- Front end of a 200 W servo motor: it bolts the motor to the machine and holds the front bearing.
- Datum: mounting face and shaft axis; depths run rearwards.
- Machine: 60 mm square face, pilot 50 h7 × 3 high, four M5 screws on a 70 mm circle at 45°.
- Bearing: outer ring 32 × 9, from 1 to 10 mm deep. It must slide, pushed rearwards with 45 N by a wave washer 31.6 × 26.4, 1.6 mm high as fitted.
- Shaft: 15 mm where it passes through.
- Motor body: front face at 8.5 mm, with a register bore 37 mm wide and 2.2 mm deep. It is notched round the M5 heads.
- Four M3 screws from the rear at (±15.5, ±25.5), ending 2.5 mm deep.
- A 2 mm dowel at (25, −14.3) stands 2.5 mm into the body.
- Loads: 380 N radial at the bearing, 1.9 N m. Heat from the coil ends leaves through this part.
- 30,000 a year.

The part joins a pilot, a bearing seat and a register that must share one axis. I die-cast it in A380 and turn just those fits, the shaft's hole and both faces, with 0.5 mm of stock.

The seat is 32 H7, so the ring slides. It runs past the whole ring and ends in a 2.4 mm lip that holds the washer. The lip's 16.4 mm hole clears the shaft by 0.7 mm all round. The rear spigot is 36.96 mm, 0.04 below its register.

Between pilot and rear face the metal would be 11.5 mm thick and shrink unevenly in the die. Four curved pockets relieve it, leaving ribs between them. They are only 3.6 mm wide, so that metal still faces the coil ends and takes their heat.

The ears are 7 mm thick, with a neck behind them that follows the body's notches. The M3 holes are tapped right through, which gives the screws 6 mm of thread, twice their diameter.

The model, in FreeCAD:

```python
"""Flange."""

import math
import FreeCAD as App
import Part
from FreeCAD import Vector

SIZE = 60
HALF = SIZE / 2
TOP_EDGE = (19.3, HALF)  # where the flat top ends
NOTCH = (20.5, 22.1)  # bottom of the corner notch, which clears the 8.5 head of an M5 socket screw
SIDE_EDGE = (HALF, 16.6)  # where the crowned side begins
CROWN = 1
NOTCH_R, EDGE_R = 4.5, 1.5
CAST_DRAFT = 1.5
CORE_DRAFT = 3.5
STOCK = 0.5  # left on the casting for turning
FLANGE_T, FLANGE_R = 7, 3
PILOT_D, PILOT_H, PILOT_CHAMFER = 50, 3, 0.7
PILOT_OFF = -0.01
MOUNT_PCD, MOUNT_D = 70, 5.8
SHAFT_HOLE_D = 16.4
FRONT_SPIGOT_D, FRONT_SPIGOT_H, SPIGOT_PLAY = 37, 2, 0.04
POCKET_R, POCKET_W, POCKET_ARC, POCKET_AT = 23, 3.6, 68, 2.5  # narrow, so that metal faces the coil ends
LEAD_IN = 0.4
TIES = [(sx * 15.5, sy * 25.5) for sx in (1, -1) for sy in (1, -1)]
TIE_D = 3
DOWEL_D = 2
DOWEL_IN = 3.5
DOWEL_DRILL_D = 1.8
DOWEL_PAST = 0.6
FRONT_DOWEL = (25, -14.3)
FRONT_BEARING = (15, 32, 9, 20.4)
FRONT_BEARING_AT = 1
SEAT_PLAY = 0.02
WAVE_H = 1.6
BODY_AT = 8.5
X, Y, Z = Vector(1, 0, 0), Vector(0, 1, 0), Vector(0, 0, 1)
tan = lambda degrees: math.tan(math.radians(degrees))


def drafted(profile, z0, z1, angle, inset=0):
    """The profile's solid from z0 to z1, narrowing on the way by angle."""
    start = profile(inset).translated(Vector(0, 0, z0))
    end = profile(inset + abs(z1 - z0) * tan(angle)).translated(Vector(0, 0, z1))
    return Part.makeLoft([start, end], True, True)


def cone(d, z0, z1, angle):
    """A round of diameter d at z0, narrowing toward z1 by angle."""
    h = abs(z1 - z0)
    return Part.makeCone(d / 2, d / 2 - h * tan(angle), h, Vector(0, 0, z0), Vector(0, 0, z1 - z0))


def section(points):
    """A half section (radius, z), to be revolved about z."""
    return Part.Face(Part.makePolygon([Vector(r, 0, z) for r, z in points + points[:1]]))


def hole(d, at, z0, z1):
    return Part.makeCylinder(d / 2, z1 - z0, Vector(at[0], at[1], z0))


def dowel_hole(at, top, depth):
    """A blind hole, reamed to depth and drilled a little further."""
    return hole(DOWEL_D, at, top - depth, top).fuse(hole(DOWEL_DRILL_D, at, top - depth - DOWEL_PAST, top))


def bent_wire(bends, corners=()):
    """A closed wire of bends (centre, radius, first and last normal) and then sharp corners."""
    runs = [[c + n0 * r, c + (n0 + n1).normalize() * r, c + n1 * r] for c, r, n0, n1 in bends]
    runs += [[p] for p in corners]
    edges = []
    for run, following in zip(runs, runs[1:] + runs[:1]):
        if len(run) == 3:
            edges.append(Part.Arc(*run).toShape())
        edges.append(Part.LineSegment(run[-1], following[0]).toShape())
    return Part.Wire(edges)


def rounded(inset=0):
    """The square of the flange, with round corners."""
    normals = [X, Y, X * -1, Y * -1]
    return bent_wire([
        ((n0 + n1) * (HALF - FLANGE_R), FLANGE_R - inset, n0, n1)
        for n0, n1 in zip(normals, normals[1:] + normals[:1])
    ])


def notch(inset=0):
    """The space outside one corner of the motor's cross-section: flat top, notch, crowned side."""
    top_edge, bottom, side_edge = Vector(*TOP_EDGE, 0), Vector(*NOTCH, 0), Vector(*SIDE_EDGE, 0)
    along = (side_edge - bottom).normalize()
    rise = (top_edge - bottom).normalize()
    a = Vector(-along.y, along.x, 0)  # normals of the notch's two flanks
    b = Vector(rise.y, -rise.x, 0)

    top = top_edge - (b + Y) * (EDGE_R / (1 + b.dot(Y)))
    root = bottom + (a + b) * (NOTCH_R / (1 + a.dot(b)))

    # the side's bend touches the crown's arc
    crown_r = (SIDE_EDGE[1] ** 2 + CROWN ** 2) / (2 * CROWN)
    crown = Vector(HALF + CROWN - crown_r, 0, 0)
    q = side_edge - a * EDGE_R - crown
    t = -q.dot(along) + math.sqrt(q.dot(along) ** 2 - q.dot(q) + (crown_r - EDGE_R) ** 2)
    side = crown + q + along * t
    c = (side - crown).normalize()

    bends = [(top, EDGE_R - inset, Y, b), (root, -NOTCH_R - inset, b, a), (side, EDGE_R - inset, a, c)]
    return bent_wire(bends, [side + c * SIZE, top + Y * SIZE])


def pocket():
    """An arc-shaped pocket with drafted walls and a rounded floor."""
    top, angle, r = BODY_AT + STOCK, CORE_DRAFT + 0.5, 1
    floor = POCKET_W / 2 - (top - POCKET_AT) * tan(angle)
    x, z = floor - r * tan(45 - angle / 2), POCKET_AT + r  # centre of the floor's fillet

    def on_fillet(degrees):
        turn = math.radians(degrees)
        return Vector(x + r * math.cos(turn), 0, z + r * math.sin(turn))

    wall, middle, low = on_fillet(-angle), on_fillet(-45 - angle / 2), Vector(x, 0, POCKET_AT)
    sides = Part.makePolygon([low, Vector(0, 0, POCKET_AT), Vector(0, 0, top), Vector(POCKET_W / 2, 0, top), wall])
    half = Part.Face(Part.Wire(sides.Edges + [Part.Arc(wall, middle, low).toShape()]))

    out = Vector(POCKET_R, 0, 0)
    end = half.revolve(Vector(), Z, 180)
    parts = [
        end.translated(out).rotated(Vector(), Z, POCKET_ARC / 2),
        end.rotated(Vector(), Z, 180).translated(out).rotated(Vector(), Z, -POCKET_ARC / 2),
    ]
    for face in (half, half.mirror(Vector(), X)):
        parts.append(face.translated(out).rotated(Vector(), Z, -POCKET_ARC / 2).revolve(Vector(), Z, POCKET_ARC))
    return parts[0].multiFuse(parts[1:]).removeSplitter()


def flange_front_profile():
    r, hole_r = (PILOT_D + PILOT_OFF) / 2, SHAFT_HOLE_D / 2
    return [(hole_r, -PILOT_H + LEAD_IN), (hole_r + LEAD_IN, -PILOT_H), (r - PILOT_CHAMFER, -PILOT_H), (r, -PILOT_H + PILOT_CHAMFER), (r, 0)]


def flange_rear_profile():
    r, seat, end, floor = (FRONT_SPIGOT_D - SPIGOT_PLAY) / 2, (FRONT_BEARING[1] + SEAT_PLAY) / 2, BODY_AT + FRONT_SPIGOT_H, FRONT_BEARING_AT - WAVE_H
    return [(r, BODY_AT), (r, end - LEAD_IN), (r - LEAD_IN, end), (seat + LEAD_IN, end), (seat, end - LEAD_IN), (seat, floor), (SHAFT_HOLE_D / 2, floor)]


def flange_casting():
    end = BODY_AT + FRONT_SPIGOT_H + STOCK
    casting = drafted(rounded, -STOCK, BODY_AT + STOCK, CAST_DRAFT)

    # the ears stand clear of the neck
    corner = drafted(notch, FLANGE_T, BODY_AT + STOCK, CORE_DRAFT, -0.05)
    for tool in (corner, corner.mirror(Vector(), X)):
        casting = casting.cut(tool).cut(tool.mirror(Vector(), Y))

    casting = casting.fuse(cone(PILOT_D + 2 * STOCK + 0.2, -STOCK, -PILOT_H - STOCK, CORE_DRAFT))
    casting = casting.fuse(cone(FRONT_SPIGOT_D + 2 * STOCK + 0.2, BODY_AT + STOCK, end, CORE_DRAFT))

    # pockets between four ribs
    tool = pocket()
    for i in range(4):
        casting = casting.cut(tool.rotated(Vector(), Z, 90 * i))
    return casting


turned = section(flange_front_profile() + [(SIZE, 0), (SIZE, BODY_AT)] + flange_rear_profile())
flange = flange_casting().common(turned.revolve(Vector(), Z, 360))

for i in range(4):
    angle = math.radians(45 + 90 * i)
    at = (MOUNT_PCD / 2 * math.cos(angle), MOUNT_PCD / 2 * math.sin(angle))
    flange = flange.cut(hole(MOUNT_D, at, -SIZE, SIZE))
for at in TIES:
    flange = flange.cut(hole(TIE_D, at, -SIZE, SIZE))
flange = flange.cut(dowel_hole(FRONT_DOWEL, BODY_AT, DOWEL_IN))  # clocks the body

result = flange.removeSplitter()
Part.show(result)
```
